This piece has two jobs in a robot's forked wrist. It is the pivot opposite the wrist's drive, and it houses the bearings of a small shaft running through its middle.

From the wrist centre outward: the wrist's ball bearing, 30 mm bore, at 20 to 27 mm; a lip seal on 30 mm at 27 to 31; the fork's aluminium cheek at 33 to 39, with a 30.5 mm bore and six M3 threads on a 39 mm circle. The small shaft runs in two bearings, 16 mm outside, at 21 to 26 and 34 to 39, with a 16 mm sleeve between them. They go in from the wrist side. A pulley boss 12.5 mm across starts at 40.

The pivot bearing loads it with up to 1 kN. Coolant reaches the seal. The piece is fitted from outside and must be removable that way. Quantity: 3,000 a year.

Pivot and shaft must share one axis, so the stub is a turned cartridge with journal and bearing bore cut in one chucking. It is C45, nickel-plated because the outer seal runs on it.

The journal is 29.98 mm, a slide fit in the wrist bearing, and a 30.46 mm pilot centres it in the cheek. The 16.02 mm bore leaves room for retaining compound round the small bearings. It ends at a lip of 13.5 mm bore, which stops the outer bearing and clears the pulley's boss.

At the cheek, 1,000 N × 9.5 mm on a section of 2,430 mm³ is 4 MPa.

A 46 × 3 mm flange takes six M3 screws. Two M3 threads between them push the stub out.

CAD program (build123d, mm):

```python
"""Wrist stub."""

import math
from collections import namedtuple
from build123d import *

STOCK = 1.5  # on the machined faces of gravity castings
LEAD_IN = 0.5
PLAY = 0.04  # comes off a spigot's diameter
SLIDE = 0.02  # comes off a sliding journal's diameter; in a bearing's seat it is room for retaining compound
JOINT_GAP = 1
PITCH = {3: 0.5, 4: 0.7, 5: 0.8, 6: 1, 8: 1.25}
CLEARANCE = {3: 3.4, 4: 4.5, 5: 5.5, 6: 6.6, 8: 9, 10: 11}
DRILL_POINT = 140
Holes = namedtuple("Holes", "plane points d depth kind through point", defaults=("drill", False, DRILL_POINT))
Seat = namedtuple("Seat", "plane d depth fit", defaults=(True,))


def top(z, x=0):
    return Plane((x, 0, z), (1, 0, 0), (0, 0, 1))


def right(y, x=0, z=0):
    """Faces -y at that distance from the middle; its coordinates are x and z."""
    return Plane((x, -y, z), (1, 0, 0), (0, -1, 0))


def left(y, x=0, z=0):
    """Faces +y; its coordinates are x and -z."""
    return Plane((x, y, z), (1, 0, 0), (0, 1, 0))


def polar(r, angle):
    return r * math.cos(math.radians(angle)), r * math.sin(math.radians(angle))


def bolt_circle(d, count, start=0):
    return [polar(d / 2, start + 360 * k / count) for k in range(count)]


Bend = namedtuple("Bend", "pitch body spigot back seat race race_start race_end output sleeve flange flange_thick floor bore circle out_circle")
BEND_UNIT = Bend(43, 60, 48, 12.5, 15, 52, 20, 24.5, 57, 46, 57.5, 2, 36, 21, 54, 51.5)
Ring = namedtuple("Ring", "bore d width")
WRIST_BEARING = Ring(30, 42, 7)
SHAFT_BEARING = Ring(8, 16, 5)
SHIM = Ring(8, 10, 1)
STUB_STEP = 0.5
FOREARM_FACE = 39
FORK_HALF = 33
BEND_FACE = FORK_HALF - JOINT_GAP
FOREARM_SIDES = (left(FOREARM_FACE), right(FOREARM_FACE))
CUP_SEAT = FOREARM_FACE - BEND_UNIT.flange_thick
FORK_SEATS = [Seat(left(CUP_SEAT), BEND_UNIT.sleeve, CUP_SEAT - BEND_FACE + STOCK), Seat(FOREARM_SIDES[1], WRIST_BEARING.bore + STUB_STEP, FOREARM_FACE - BEND_FACE + STOCK)]
FORK_HOLES = Holes(FORK_SEATS[0].plane, bolt_circle(BEND_UNIT.out_circle, 10, 18), CLEARANCE[3], CUP_SEAT - BEND_FACE, through=True)
FORK_CIRCLE = 39
FORK_TAPS = Holes(FOREARM_SIDES[1], bolt_circle(FORK_CIRCLE, 6), 3, FOREARM_FACE - FORK_HALF, "tap", True)
HUB_PLATE, HUB_LIP_BORE, STUB_PLATE = 3, 13.5, 46
MITRE_BACK = 20
INNER_BEARING = MITRE_BACK + SHIM.width


def chamfered(corners):
    """The points of a turned section from its corners (radius, z) or (radius, z, chamfer)."""
    points = []
    for k, (r, z, *size) in enumerate(corners):
        for other in (corners[k - 1], corners[(k + 1) % len(corners)]) if size else ():
            share = size[0] / math.hypot(other[0] - r, other[1] - z)
            points.append((r + (other[0] - r) * share, z + (other[1] - z) * share))
        if not size:
            points.append((r, z))
    return points


def half_section(corners, plane=Plane.XY):
    """Half the section of a round piece whose axis is the plane's normal."""
    with BuildSketch() as sketch:
        with BuildLine():
            Polyline(*chamfered(corners), close=True)
        make_face()
    return plane * (Plane.XZ * sketch.face())


def pilot_hole(holes):
    """Diameter and full depth of the drill that starts these holes."""
    if holes.kind == "tap":
        return round(holes.d - PITCH[holes.d], 1), holes.depth + 2 * PITCH[holes.d]
    return (round(holes.d - 0.2, 1), holes.depth + 1) if holes.kind == "ream" else (holes.d, holes.depth)


def drill(*patterns):
    """Cuts patterns of holes in the part being built."""
    cutters = []
    for holes in patterns:
        d, depth = pilot_hole(holes)
        corners = [(0, 0), (holes.d / 2, 0), (holes.d / 2, -holes.depth)]
        if holes.through or holes.kind == "counterbore":
            corners += [(0, -holes.depth)]
        else:
            corners += [(d / 2, -holes.depth), (d / 2, -depth)] * (d < holes.d) + [(0, -depth - d / 2 / math.tan(math.radians(holes.point / 2)))]
        cutter = Solid.revolve(half_section(corners), 360, Axis.Z)
        cutters += [holes.plane * Pos(*point) * cutter for point in holes.points]
    add(cutters, mode=Mode.SUBTRACT)


def turned(corners, *holes):
    with BuildPart() as piece:
        revolve(half_section(corners), Axis.Z)
        if holes:
            drill(*holes)
    return piece.part


def cartridge_section(outside, plate):
    """Enters a fork cheek from outside, and holds an input shaft's two bearings."""
    seat, end = (SHAFT_BEARING.d + SLIDE) / 2, FOREARM_FACE + HUB_PLATE
    return [(seat, outside[0][1], LEAD_IN), *outside, (plate / 2, FOREARM_FACE, 0.3), (plate / 2, end, 0.3), (HUB_LIP_BORE / 2, end), (HUB_LIP_BORE / 2, FOREARM_FACE), (seat, FOREARM_FACE)]


def wrist_stub_section():
    r, pilot = (WRIST_BEARING.bore - SLIDE) / 2, (FORK_SEATS[1].d - PLAY) / 2
    return cartridge_section([(r, INNER_BEARING - LEAD_IN, LEAD_IN), (r, FORK_HALF), (pilot, FORK_HALF + 1), (pilot, FOREARM_FACE)], STUB_PLATE)


BEND_HUB_HOLES, WRIST_STUB_HOLES = (Holes(top(FOREARM_FACE + HUB_PLATE), holes.points, CLEARANCE[3], HUB_PLATE, through=True) for holes in (FORK_HOLES, FORK_TAPS))
WRIST_STUB_JACKS = Holes(WRIST_STUB_HOLES.plane, bolt_circle(FORK_CIRCLE, 2, 90), 3, HUB_PLATE, "tap", True)

result = turned(wrist_stub_section(), WRIST_STUB_HOLES, WRIST_STUB_JACKS)
```
